Where a servo's flat lead leaves the case, a guide must fill the opening, ease the bend and keep a 10 N tug off the solder joints. The lead is three 1.2 mm cores side by side; the opening is 4.8 mm wide and 2.4 mm high in a wall 1 mm thick, closed from above by the next case piece, and inside, a circuit board begins 2 mm from the wall's outer face. Outside, up to 4 mm may stand proud, as the servo is tilted through its chassis window; 100,000 a year, used in dust.

TPE is soft enough to seal against the wall and can be injection moulded round a slide that leaves the 3.6 x 1.2 mm passage for the lead. The lead is bonded in.

The neck is 0.25 mm larger than the opening both ways. In height there is 1.45 mm of rubber round the lead, so closing the case squeezes it by about a sixth and grips the cores.

A flange of 5.8 x 3.8 mm stands on each side of the wall. The inner one, 0.8 mm thick, bears on the wall when someone pulls the lead. It ends 1.85 mm from the wall's outer face, just short of the board. The outer flange is 1.1 mm thick and covers the gap against dust.

Beyond it a nose tapers over 2.2 mm to 4.8 x 2.4 mm, so that the lead bends gradually. The whole stands 3.3 mm proud.

The part in build123d (millimetres):

```python
"""Grommet. x = 0 is the outside of the end wall."""

from build123d import *

WALL = 1
LOW_SEAM = 5.8
PLAY = 0.05  # the neck is longer by this than the wall is thick
CORE_D = 1.2
LEAD_Z = 4.6
FLANGE_W, FLANGE_H, FLANGE_T = 5.8, 3.8, 1.1
NOSE_L, NOSE_ROOT, NOSE_TIP = 2.2, (5.1, 3), (4.8, 2.4)
NOTCH_W, NOTCH_H, INNER_FLANGE_T = 4.8, 2 * (LOW_SEAM - LEAD_Z), 0.8
NECK_SQUEEZE = 0.25


def lead_passage():
    """Section of the three cores, side by side along the sketch's X."""
    with BuildSketch() as passage:
        SlotOverall(3 * CORE_D, CORE_D)
    return passage.sketch


with BuildPart() as grommet:
    for x, length, w, h, r in ((0, FLANGE_T, FLANGE_W, FLANGE_H, 0.6), (0, -WALL - PLAY, NOTCH_W + NECK_SQUEEZE, NOTCH_H + NECK_SQUEEZE, 0.2), (-WALL - PLAY, -INNER_FLANGE_T, FLANGE_W, FLANGE_H, 0.6)):
        with BuildSketch(Plane.YZ.offset(x)):
            RectangleRounded(w, h, r)
        extrude(amount=length)
    fillet(grommet.edges().group_by(Axis.X)[-1], 0.3)
    for x, (w, h) in ((FLANGE_T, NOSE_ROOT), (FLANGE_T + NOSE_L, NOSE_TIP)):
        with BuildSketch(Plane.YZ.offset(x)):
            RectangleRounded(w, h, 0.5)
    loft(ruled=True)
    with BuildSketch(Plane.YZ):
        add(lead_passage())
    extrude(amount=FLANGE_T + NOSE_L, both=True, mode=Mode.SUBTRACT)

result = grommet.part
```
